A wiper crosses a small solar panel, and its left end needs a surface to roll on and a face to steer by. Design that piece for the left frame rail. Heights count from the panel's underside, sideways distances from the rail's outer face.

- Rail: 430 long, top at 22, top lip 8 wide, edge rounded 0.6.
- Roller: 13 across, 4 wide, axis at height 30, running 1.5 to 5.5 inward. It carries about 2 N.
- Steering disc: 22 across, axis at height 30. It bears on a face 1.5 outward with up to 16 N.
- Three M4 rivet nuts in the rail at height 10, at the middle and 160 either side. Their heads are 6.9 across and 0.5 proud. A spacer 12 across presses on the piece at each.
- A wiping pad passes 11.5 inward of the face.
- Outdoors, wet and dusty. 50 a year.

Roller and disc need two faces at a right angle, which a stock aluminium angle already has. 20 x 12 x 1.5 is seldom stocked, so one leg of a 20 x 20 x 1.5 angle is sawn down to 12 mm. Then it only has to be cut to 430 mm, drilled in a jig and anodised against the wet.

The 1.5 mm wall sets both heights: the top comes to 23.5, which is the 13 mm roller's radius below its axis, and the outer face lies 1.5 outward. On the bare rail the disc would overlap only 3 mm, part of it on the rounded edge. The angle makes that 4.5 mm.

The tall leg is 20 mm, so it ends at height 3.5, just below the spacers' lower edge at 4. The short leg is 12 mm; it reaches 10.5 inward and stays clear of the pad. The three holes are 8 mm, so the nuts' heads sit inside them and the leg lies flat on the rail. A ring 2 mm wide is left under each spacer.

CAD program (CadQuery, mm):

```python
"""Track. Aluminium angle along y: the roller runs on its short leg, on top of the panel's frame.

The origin is halfway along the outer top edge, at height 23.5 and 1.5 outward of the rail's face; x points inward, z up.
"""

import cadquery as cq

PANEL_W = 430
PANEL_H = 22
FIXING_Z = 10
TRACK_W, TRACK_LEG, TRACK_T = 12, 20, 1.5
TRACK_HOLE = 8  # clears the rivet nut's head
GUIDE_FIXINGS = (-160, 0, 160)
TRACK_Z = PANEL_H + TRACK_T

track = (
    cq.Workplane("XZ")
    .polyline([
        (0, 0),
        (TRACK_W, 0),
        (TRACK_W, -TRACK_T),
        (TRACK_T, -TRACK_T),
        (TRACK_T, -TRACK_LEG),
        (0, -TRACK_LEG),
    ])
    .close()
    .extrude(PANEL_W / 2, both=True)
)
holes = (
    cq.Workplane("YZ")
    .pushPoints([(y, FIXING_Z - TRACK_Z) for y in GUIDE_FIXINGS])
    .circle(TRACK_HOLE / 2)
    .extrude(TRACK_T)
)

result = track.cut(holes)
```
